- Job: hold the far-side bearing of a robot's shoulder joint and lead the cables to it; they enter the arm through its hollow stub.
- Datum: base axis and mounting face; z up, x across, -y ahead. Positions are (y, z).
- Shoulder foot: plane x -77, M6 threads at (±27, 245) and (±27, 257), 5 mm dowels at (±40, 248).
- Bearing stub: axis (-30, 375), body 57.6, flange 80 seated from outside at x -85, eight M4 on 69. The body has 0.4 mm of play in a 58 bore, so that the bearing centres it before the screws are tightened.
- The arm's hub turns inside x -71. Its rubber face seal, 116 to 130 across, runs on this part. A 4 mm setting pin enters the arm at (-65.4, 410.4). Farther out the arm is wider: leaning back on its stop, it reaches about x -77 beside this part's rear edge, from (63, 288) to (49, 330).
- Outer cover: plane x -94, M3 at (14.5, 419.5), (-51.5, 434.2), (-79, 322), (41, 322), (-45, 262), (44, 262).
- A 12 mm cable bundle comes out of the foot near z 252; M4 for its clip at (-24, 298), for an earth lug at (-38, 298).
- Bearing load up to 1.6 kN across the axis.
- 600 a year.

This is a tall, shallow dish: a machined inner wall toward the arm, a rim for the cover, and cable room between them. I sand-cast it in A356, because milling it from plate would turn most of the metal into chips.

The inner wall is 6 mm, thickened to 8 where the stub is bolted. The stub goes in from outside, so it can be fitted after the arm is in place. Its eight threads run right through the wall.

The 1.6 kN acts 127 mm above the dowels and 30 mm ahead of their middle. It loads them most at 27° from level, as 1.42 kN level and 0.73 kN upright, which makes 1.42 × 127 + 0.73 × 30 = 202 Nm. If the two dowels, 80 apart, took moment and force alone, the front one would see √((2.53 + 0.36)² + 0.71²) = 3.0 kN, or 152 MPa in shear. The four M6 screws clamp the joint as well. Their heads are sunk so that they stay under the cover.

A window 32 wide at the foot lets the bundle through, and clip and earth lug share one raised pad. The arm widens beyond its hub and, leaning back on its stop, would all but touch the rear edge. That edge is relieved by 2.5 mm, which is most of the gap there.

The part in CadQuery (millimetres):

```python
"""Side cheek."""

import math
import cadquery as cq

J2_HEIGHT = 375
J2_AHEAD = 30
MIDDLE = (0, 0)
J2_AT = (-J2_AHEAD, J2_HEIGHT)
PITCH = {3: 0.5, 4: 0.7}
TAP_DRILL = {3: 2.5, 4: 3.3}
CLEAR = {6: 6.6}
COUNTERBORE = {6: 11}
STOCK = 2
SAND_DRAFT = 1.2
LEAD_IN = 0.5
WALL = 4.5
DRILL_POINT, ZERO_PIN = 140, 4  # a pin through two links finds the zero of their axis
SHOULDER_ROWS = (
    (228, 96, 12, -49.5, 58.5, 49.5, 58.5, 8),
    (255, 97, 12, -51, 54, 49, 55, 8),
    (285, 101, 12, -63, 31, 46, 37, 7),
    (315, 105, 12, -79, 14, 43, 18, 6),
    (345, 108, 11, -92, 5, 40, 7, 5),
    (375, 109, 11, -98, 3, 38, 3, 5),
)
FOOT_UNDER = 234
FOOT_FLOOR = 239
CHEEK_IN = 77
CHEEK_SEAM = -94
CHEEK_RELIEF, RELIEF_WIDE, RELIEF_DEEP = ((63, 288), (49, 330)), 20, 2.5  # keeps the rear edge clear of the arm as it leans back on its stop
CHEEK_WALL = -85
CHEEK_BOLTS = tuple((y, z) for y in (-27, 27) for z in (245, 257))
CHEEK_DOWELS, CHEEK_TOOLING = ((-40, 248), (40, 248)), ((-81, 375), (21, 375), (-30, 324), (-30, 426))
CHEEK_CLIP, CHEEK_EARTH = (-24, 298), (-38, 298)
J2_ZERO = (50, 135)
STUB_D = 58
STUB_FLANGE = 80
STUB_PCD = 69
STUB_SCREWS = 8


def polar(radius, angle, at=MIDDLE):
    return at[0] + radius * math.cos(math.radians(angle)), at[1] + radius * math.sin(math.radians(angle))


def ring(pcd, count, at=MIDDLE):
    """A bolt circle whose holes straddle the axes."""
    return [polar(pcd / 2, (k + 0.5) * 360 / count, at) for k in range(count)]


def slope(degrees):
    return math.tan(math.radians(degrees))


def rod(d, start, end, spots):
    """Round bars along x, at these places in y and z."""
    return cq.Workplane("YZ", origin=(start, 0, 0)).pushPoints(spots).circle(d / 2).extrude(end - start)


def block(a0, a1, b0, b1, start, end, r=0, at=MIDDLE):
    """A block from start to end along x, with its long edges rounded."""
    body = (
        cq.Workplane("YZ", origin=(start, 0, 0))
        .center(at[0] + (a0 + a1) / 2, at[1] + (b0 + b1) / 2)
        .rect(a1 - a0, b1 - b0)
        .extrude(end - start)
    )
    return body.edges("|X").fillet(r) if r else body


def spun(profile, top, spots):
    """A lathe profile of (radius, x from the top), turned at each place."""
    tool = cq.Workplane("XZ").polyline(profile).close().revolve(360, (0, 0, 0), (0, 1, 0)).val()
    return cq.Workplane("YZ", origin=(top, 0, 0)).pushPoints(spots).eachpoint(lambda loc: tool.moved(loc), True)


def pilot_hole(kind, d, deep):
    """The drill that goes before a tap or reamer, and its depth."""
    if kind != "tap":
        return d - 0.2, deep + 1
    return TAP_DRILL[d], deep + 2 * PITCH[d]


def holes(side, kind, d, top, deep, spots):
    """Holes of a kind (drill, tap or ream) that go in from that side."""
    tip = 1 / slope(DRILL_POINT / 2)
    if kind == "drill":
        profile = [(0, 0), (d / 2, 0), (d / 2, deep), (0, deep + tip * d / 2)]
    else:
        core, drilled = pilot_hole(kind, d, deep)
        profile = [(0, 0), (d / 2, 0), (d / 2, deep), (core / 2, deep), (core / 2, drilled), (0, drilled + tip * core / 2)]
    inward = -1 if side == "+X" else 1
    return spun([(r, inward * depth) for r, depth in profile], top, spots)


def crowned(level, half, side, low, low_crown, high, high_crown, corner):
    """Four shallow arcs with rounded corners."""
    middle = (low + high) / 2
    arcs = []
    for points in (
        ((half, low), (half + side, middle), (half, high)),
        ((half, high), (0, high + high_crown), (-half, high)),
        ((-half, high), (-half - side, middle), (-half, low)),
        ((-half, low), (0, low - low_crown), (half, low)),
    ):
        arc = cq.Edge.makeThreePointArc(*[cq.Vector(x, y, level) for x, y in points])
        part = corner / arc.Length()
        arcs.append(cq.Edge.makeThreePointArc(*[arc.positionAt(t) for t in (part, 0.5, 1 - part)]))
    edges, pull = [], 0.6 * corner
    for a, b in zip(arcs, arcs[1:] + arcs[:1]):
        start, end = a.positionAt(1), b.positionAt(0)
        edges += [a, cq.Edge.makeBezier([start, start + a.tangentAt(1) * pull, end - b.tangentAt(0) * pull, end])]
    return cq.Wire.assembleEdges(edges)


def shoulder_skin(wall=0):
    """A link lofted up through its rows and closed round its joint axis. With a wall: the room inside it."""
    rows, sections = SHOULDER_ROWS, []
    for k, (level, half, side, low, low_crown, high, high_crown, corner) in enumerate(rows):
        a, b = (rows[max(k - 1, 0)], rows[k + 1]) if k + 1 < len(rows) else (rows[k], rows[k])
        thick = [wall * math.hypot(1, (b[i] - a[i]) / (b[0] - a[0] or 1)) for i in (1, 3, 5)]
        sections.append(crowned(level, half - thick[0], side, low + thick[1], low_crown, high - thick[2], high_crown, max(corner - wall, 3)))
    body = cq.Solid.makeLoft(sections)
    middle = (low + high) / 2
    front = cq.Solid.makeBox(400, 200, 200, cq.Vector(-200, middle, level - 100))
    half_face = cq.Face.makeFromWires(sections[-1]).intersect(front).Faces()[0]
    end = cq.Solid.revolve(half_face, 180, cq.Vector(0, middle, level), cq.Vector(1, middle, level))
    return cq.Workplane(obj=body).union(cq.Workplane(obj=end))


CHEEK_COVER_SCREWS = (
    polar(63, 45, J2_AT), polar(63, 110, J2_AT), (-79, 322), (41, 322),
    (-45, 262), (44, 262))


def side_cheek_outer():
    zone = (
        cq.Workplane("XZ")
        .polyline([(STOCK - CHEEK_IN, FOOT_UNDER), (STOCK - CHEEK_IN, 460), (CHEEK_SEAM - STOCK, 460), (CHEEK_SEAM - STOCK, FOOT_FLOOR + STOCK),
                   (-115, FOOT_FLOOR + 1), (-115, FOOT_UNDER + 0.9)])
        .close()
        .extrude(130, both=True)
    )
    return shoulder_skin().intersect(zone)


def side_cheek_core():
    zone = (
        cq.Workplane("YZ", origin=(-130, 0, 0))
        .polyline([(-24, FOOT_FLOOR + 3), (24, FOOT_FLOOR + 3), (46, 300), (46, 460), (-110, 460), (-110, 350)])
        .close()
        .extrude(CHEEK_WALL + 2 + 130)
    )
    long = 35
    stub = cq.Solid.makeCone(
        (STUB_D - 6) / 2 + long * slope(SAND_DRAFT), (STUB_D - 6) / 2, long,
        cq.Vector(-95, *J2_AT), cq.Vector(1, 0, 0),
    )
    return (
        shoulder_skin(WALL + 1)
        .intersect(zone)
        .cut(rod(11, CHEEK_SEAM - 40, CHEEK_SEAM + 14, CHEEK_COVER_SCREWS))
        .cut(rod(STUB_FLANGE + 2, -CHEEK_IN, CHEEK_WALL - STOCK, [J2_AT]))
        .cut(block(-70, 70, 230, 264, -CHEEK_IN, CHEEK_WALL - 1))
        .cut(block(-21, 24, -6, 6, -CHEEK_IN, CHEEK_WALL - 4 - STOCK, 4, CHEEK_CLIP))
        .union(cq.Workplane(obj=stub))
    )


(y0, z0), (y1, z1) = CHEEK_RELIEF
relief = (
    cq.Workplane("YZ", origin=(-CHEEK_IN, 0, 0))
    .center((y0 + y1) / 2, (z0 + z1) / 2)
    .slot2D(math.dist(*CHEEK_RELIEF) + RELIEF_WIDE, RELIEF_WIDE, math.degrees(math.atan2(z1 - z0, y1 - y0)))
    .extrude(-RELIEF_DEEP)
)
stub_bore = [(0, 0), (STUB_D / 2 + LEAD_IN, 0), (STUB_D / 2, LEAD_IN), (STUB_D / 2, 12), (0, 12)]

SIDE_CHEEK_CUTS = [
    block(-105, 85, 230, 450, STOCK + 1 - CHEEK_IN, -CHEEK_IN),
    block(-16, 16, 241, 263, -CHEEK_IN, CHEEK_SEAM - 3, 6.5),
    relief,
    holes("+X", "ream", 5, -CHEEK_IN, 5, CHEEK_DOWELS),
    holes("+X", "ream", ZERO_PIN, -CHEEK_IN, 8, [polar(*J2_ZERO, J2_AT)]),
    holes("+X", "drill", CLEAR[6], -CHEEK_IN, 10, CHEEK_BOLTS + CHEEK_TOOLING),
    holes("+X", "tap", 4, -CHEEK_IN, 12, ring(STUB_PCD, STUB_SCREWS, J2_AT)),
    block(-118, 90, FOOT_FLOOR, 462, -110, CHEEK_SEAM, 10.5),
    rod(STUB_FLANGE + 6, CHEEK_WALL - STOCK - 1, CHEEK_WALL, [J2_AT]),
    spun(stub_bore, CHEEK_WALL, [J2_AT]),
    block(-24, 27, -9, 9, CHEEK_WALL - 4 - STOCK - 1, CHEEK_WALL - 4, 5.5, CHEEK_CLIP),
    holes("-X", "tap", 4, CHEEK_WALL - 4, 8, [CHEEK_CLIP, CHEEK_EARTH]),
    rod(COUNTERBORE[6], CHEEK_SEAM, CHEEK_WALL, CHEEK_BOLTS),
    holes("-X", "tap", 3, CHEEK_SEAM, 7, CHEEK_COVER_SCREWS),
]

piece = side_cheek_outer().cut(side_cheek_core())
for tool in SIDE_CHEEK_CUTS:
    piece = piece.cut(tool)

result = piece
```
